A video processor with its memory, 10 × 10 mm, gives off 0.75 W inside a closed plastic robot with no fan, and needs something to spread that heat into the air round it. From the chip's centre, x sideways and y rearward: the chip is covered by a soft thermal pad, 2 mm thick, to be squeezed to 1.6. Two posts level with the squeezed pad's top, at x ±26, y 0, take 1.7 mm screws. Columns 7.3 mm across pass at x ±26, y ±12. Leads are plugged in from above afterwards, at (±18, −11.5), (0, −21) and (−1.6, 17.4), and must stay reachable. Volume is 200,000 a year.

The posts already lie level with the squeezed pad, so a flat plate does the job with no bends. I blank it from 1 mm aluminium 1050, which is nearly pure and conducts well, in a compound die that cuts outline and holes in one stroke.

The neighbours give it the shape of a cross. A bar 59 × 15 mm runs out to the two posts; 15 mm leaves about 0.8 mm to each column. Over the chip it widens to 24 × 30 mm, which stays clear of the plugs at the sides and at both ends. The corners have 2 mm radii and the screw holes are 2 mm.

The outline covers about 1,240 mm², so both faces together give about 2,500. At 10 W/m²K, 0.75 W warms the plate by 30 K over the air inside. That is acceptable for the chip, if the air in the robot stays moderate; I'd measure it in the closed body.

CAD program (CadQuery, mm):

```python
"""Heat spreader."""

import cadquery as cq

SPREADER_T, SPREADER_BAR, SPREADER_PLATE, SPREADER_X = 1, (59, 15), (24, 30), 26

spreader = (
    cq.Workplane("XY")
    .rect(*SPREADER_BAR)
    .extrude(SPREADER_T)
    .union(cq.Workplane("XY").rect(*SPREADER_PLATE).extrude(SPREADER_T))
    .edges("|Z")
    .fillet(2)
    .faces(">Z")
    .workplane(origin=(0, 0, SPREADER_T))
    .rarray(2 * SPREADER_X, 1, 2, 1)
    .hole(2)
)

result = spreader
```
